Each arm carries one motor of a training quadcopter and is its commonest crash spare, so 2,000 a year must be cheap, must not conduct under the motor leads, and must fit any of the four corners. From the frame centre, the motor is at (90, 67.5) mm with M3 screws on a 16 to 19 mm circle and a shaft clip needing 8 mm; the root is clamped between two plates by M3 screws at (10, 10), (15.25, 15.25) and (15, 25.5), shares one at (21.5, 0) with its neighbour, and meets the neighbouring roots on both centre lines. The motor pulls up with 15 N, the upper plate's edge crosses the arm 82 mm from it, the first two screws must stay in place when an arm is changed, and a soft guard pushed on from below has to catch on the motor pad's edge.

The arm is routed from 5 mm phenolic laminate: cheap, insulating and fit to be thrown away. The waist is 9 mm wide. At the worst section, 57 mm from the motor and about 9.5 mm wide, 15 × 57 / (9.5 × 5²/6) gives 22 MPa. The cost is flex, 3.5 to 4 mm at full thrust.

The two screws that stay lie on one 45° diagonal, so a 3.4 mm slot along it, open at the inner end, lets the root slide out past both. The remaining clamp screw has a 3.2 mm hole. The shared one lies in a half-round notch, which keys the arm to its neighbour. Mitred edges leave 0.1 mm between roots.

Four radial slots take the whole range of motor circles round an 8 mm bore, and a window lightens the tip. The guard catches in four edge notches, 0.6 mm deep and 1.6 mm high. They sit at half thickness, so the arm works either way up and one outline serves all corners.

CAD program (build123d, mm):

```python
"""Arm, drawn from the motor centre: x runs out along the arm, away from the frame centre, and z = 0 is the underside of the rear right one.
To change one, its standoff screw at (15, 25.5) from the frame centre and the side screw at (21.5, 0) come out, and the inner screw at (10, 10)
and the stack screw at (15.25, 15.25) are slackened; the flight controller stays."""

from build123d import *

M3_CLEAR = 3.2
ARM_T = 5
MOTOR = (90, 67.5)
STACK_PITCH = 30.5  # standard flight controller pattern, M3
STACK = (STACK_PITCH / 2, STACK_PITCH / 2)
SIDE = (21.5, 0)
POST = (15, 25.5)
ARM_ANGLE = 35.5
ARM_WAIST = 9
ROOT_GAP = 0.1  # between neighbouring roots
MOTOR_BORE = 8
MOTOR_CIRCLES = (16, 19)  # standard M3 patterns of 22xx and 23xx motors
PAD_SIDE = [(-7.5, 13, 4.5), (0, 11, 14), (8.5, 13.5, 6), (15, 8, 14), (26, 4.5, 5.5)]
ARM_SIDE = [(-57, ARM_WAIST / 2, 130), (-21.5, ARM_WAIST / 2, 26), *PAD_SIDE]
ARM_ROOT = [  # in plan; mitred to meet its neighbours inside the clamp
    (21, 27.5, 6), (15.5, 31.5, 4), (10.5, 28.5, 4), (10.5, 20, 4), (ROOT_GAP / 2, 15.5, 1), (ROOT_GAP / 2, 6, 1),
    (6, ROOT_GAP / 2, 1), (25.5, ROOT_GAP / 2, 0.5), (26, 12, 3)]
ROOT_SLOT_L, ROOT_SLOT_W, ROOT_PRONG_R = 25, 3.4, 1  # the forked root slides past the inner and the stack screw, and backs their nuts in the upper plate
ROOT_SLOT_ANGLE = 45  # in plan, along the diagonal through the inner and the stack screw
TIP_WINDOW = [(8, 0, 2), (12.5, 5, 1.5), (21.5, 1.5, 1.5)]
NOTCH_D, NOTCH_H, NOTCH_DEPTH = 8, 1.6, 0.6  # at half the thickness of the pad's edge, for the guard's barbs
NOTCH_FLANKS = (PAD_SIDE[1:3], PAD_SIDE[3:5])


def outline(corners):
    """A face through corners (x, y, radius)."""
    with BuildSketch() as sketch:
        with BuildLine():
            FilletPolyline([c[:2] for c in corners], radius=[c[2] for c in corners], close=True)
        make_face()
    face = sketch.face()
    return face if face.normal_at().Z > 0 else -face


def below(side):
    return [(x, -y, r) for x, y, r in side[::-1] if y]


def upright(places, z):
    return [Location((x, y, z)) for x, y in places]


def on_arm(place):
    """A place in plan, in the coordinates of the rear right arm."""
    p = (Vector(*place[:2]) - Vector(*MOTOR)).rotate(Axis.Z, -ARM_ANGLE)
    return (p.X, p.Y, *place[2:])


def motor_slots(width):
    inner, outer = (d / 2 for d in MOTOR_CIRCLES)
    with BuildSketch() as sketch:
        with PolarLocations((inner + outer) / 2, 4, start_angle=45):
            SlotCenterToCenter(outer - inner, width)
    return sketch.sketch


def notch_centres(depth):
    """Centres of the four discs that reach so deep into the pad's edge."""
    places = []
    for a, b in NOTCH_FLANKS:
        a, b = Vector(*a[:2]), Vector(*b[:2])
        centre = (a + b) / 2 + (b - a).normalized().rotate(Axis.Z, 90) * (NOTCH_D / 2 - depth)
        places += [(centre.X, centre.Y), (centre.X, -centre.Y)]
    return places


with BuildPart() as arm:
    with BuildSketch() as plan:
        add(outline([*map(on_arm, ARM_ROOT), *below(ARM_SIDE)[::-1], *ARM_SIDE[::-1]]))
        with Locations(on_arm(STACK)), PolarLocations(ROOT_SLOT_L / 2, 1, start_angle=180 + ROOT_SLOT_ANGLE - ARM_ANGLE):
            SlotCenterToCenter(ROOT_SLOT_L, ROOT_SLOT_W, mode=Mode.SUBTRACT)
        fillet(plan.vertices(Select.LAST).sort_by(Axis.X)[:2], ROOT_PRONG_R)
        add(outline(TIP_WINDOW + below(TIP_WINDOW)), mode=Mode.SUBTRACT)
        add(motor_slots(M3_CLEAR), mode=Mode.SUBTRACT)
        Circle(MOTOR_BORE / 2, mode=Mode.SUBTRACT)
    extrude(amount=ARM_T)
    with Locations([on_arm(p) for p in (POST, SIDE)]):
        Hole(M3_CLEAR / 2)
    with Locations(upright(notch_centres(NOTCH_DEPTH), ARM_T / 2)):
        Cylinder(NOTCH_D / 2, NOTCH_H, mode=Mode.SUBTRACT)

result = arm.part
```
